The gear room in the side of a robot's wrist needs a lid that can be taken off to adjust the gears and through which grease is filled. Its seat leans 11° to the forearm and is a circle of about 125 mm that runs into a beam about 93 mm wide and ends straight 59.5 mm behind the centre, with eight M4 threads on a 110 mm circle, a 0.5 mm gasket and an opening of 93 mm; the rearmost thread breaks into the gear room. Behind the centre, gear teeth turn within 1 mm below the seat's plane; ahead of it they lie at least 15 mm down. The filler plug is M16x1.5 with a 21 mm collar and a 12 mm thread. The wrist enters narrow frames amid spatter and must hold IP54; 300 lids are needed a year.

The lid carries no load, but it needs enough thickness to hold the plug's thread. I mill it from 13 mm 6061-T6 plate. All its shapes are flats and pockets, so a casting pattern would save little.

A pocket of 88 mm diameter, 4 mm deep, gives the gears about 5.5 mm of clearance with the gasket. The plug's collar sits in a 23 mm spotface 2 mm deep, which leaves 13 − 4 − 2 = 7 mm of thread. The plug's other 5 mm stand in the pocket and end 0.5 mm below the seat's plane, so I place it 20 mm ahead of the centre and 19 mm to one side, away from the near teeth.

Each screw stands in a notch 9.5 mm wide, open to the rim, with 4 mm of metal under its head. Short M4 screws then do, and only the rearmost head stands proud, by 2 mm. That screw's thread opens into the gear room, so it goes in with sealant.

Toward the rear a facet takes the thickness from 13 down to about 5 mm. It is cut at 11°, so the outside there runs parallel to the forearm. The top edge ahead of the facet is chamfered by 1.5 mm, the facet's own rim stays square, and the lid is painted.

The model, in FreeCAD:

```python
"""Wrist cap."""

import math
import FreeCAD as App
import Part
from FreeCAD import Vector

Z = Vector(0, 0, 1)


def polar(radius, angle):
    return Vector(radius * math.cos(math.radians(angle)), radius * math.sin(math.radians(angle)), 0)


def ring(count, circle):
    return [polar(circle / 2, 360 * k / count) for k in range(count)]


def line(a, b):
    return Part.LineSegment(a, b).toShape()


def arc(a, b, c):
    return Part.Arc(a, b, c).toShape()


def groove(start, end, width, depth):
    """A milled slot between two points on its floor."""
    along = (end - start).normalize() * (width / 2)
    side = Vector(-along.y, along.x, 0)
    outline = Part.Wire([
        line(start - side, end - side),
        arc(end - side, end + along, end + side),
        line(end + side, start + side),
        arc(start + side, start - along, start - side),
    ])
    return Part.Face(outline).extrude(Z * depth)


CAP_ANGLE = 11
CAP_REAR = -59.5
CAP_THICK = 13
CAP_RADIUS, CAP_CORNER = 62.5, 2
CAP_HOLES, CAP_PLUG_AT = ring(8, 110), (20, 19)
CAP_CLEARANCE, CAP_GRIP = 4.5, 4  # M4 screws
CAP_PLUG, CAP_COLLAR, CAP_SUNK = 16, 21, 2  # DIN 908
CAP_NOTCH = 9.525
CAP_POCKET = (88, 4)


def cap_outline():
    left, right = Vector(CAP_REAR + 3, 43, 0), Vector(CAP_REAR + 3, -43, 0)
    # direction from the centres to the points where the flank touches the arcs
    angle = math.degrees(math.atan2(left.y, left.x) - math.acos((CAP_RADIUS - CAP_CORNER) / left.Length))
    middle = (angle + 180) / 2
    rim_left, rim_right = polar(CAP_RADIUS, angle), polar(CAP_RADIUS, -angle)
    flank_left, flank_right = left + polar(CAP_CORNER, angle), right + polar(CAP_CORNER, -angle)
    rear_left, rear_right = left - Vector(CAP_CORNER, 0, 0), right - Vector(CAP_CORNER, 0, 0)
    return Part.Face(Part.Wire([
        arc(rim_right, Vector(CAP_RADIUS, 0, 0), rim_left),
        line(rim_left, flank_left),
        arc(flank_left, left + polar(CAP_CORNER, middle), rear_left),
        line(rear_left, rear_right),
        arc(rear_right, right + polar(CAP_CORNER, -middle), flank_right),
        line(flank_right, rim_right),
    ]))


part = cap_outline().extrude(Z * CAP_THICK)
part = part.makeChamfer(1.5, [e for e in part.Edges if e.CenterOfMass.z > CAP_THICK - 0.01])

# sloping facet at the rear
facet = Part.makeBox(120, 200, 50, Vector(CAP_REAR - 20, -100, 5))
facet.rotate(Vector(CAP_REAR, 0, 5), Vector(0, 1, 0), -CAP_ANGLE)
part = part.cut(facet)

part = part.cut(Part.makeCylinder(CAP_POCKET[0] / 2, CAP_POCKET[1]))

# notches over the screws, open to the rim
for p in CAP_HOLES:
    floor = Z * CAP_GRIP
    part = part.cut(groove(p * 1.4 + floor, p + floor, CAP_NOTCH, CAP_THICK))

for p in CAP_HOLES:
    part = part.cut(Part.makeCylinder(CAP_CLEARANCE / 2, CAP_GRIP, p))

# plug hole with a sunk seat for the collar
part = part.cut(Part.makeCylinder(CAP_PLUG / 2, CAP_THICK, Vector(*CAP_PLUG_AT, 0)))
part = part.cut(Part.makeCylinder((CAP_COLLAR + 2) / 2, CAP_SUNK, Vector(*CAP_PLUG_AT, CAP_THICK - CAP_SUNK)))

result = part.removeSplitter()
Part.show(result)
```
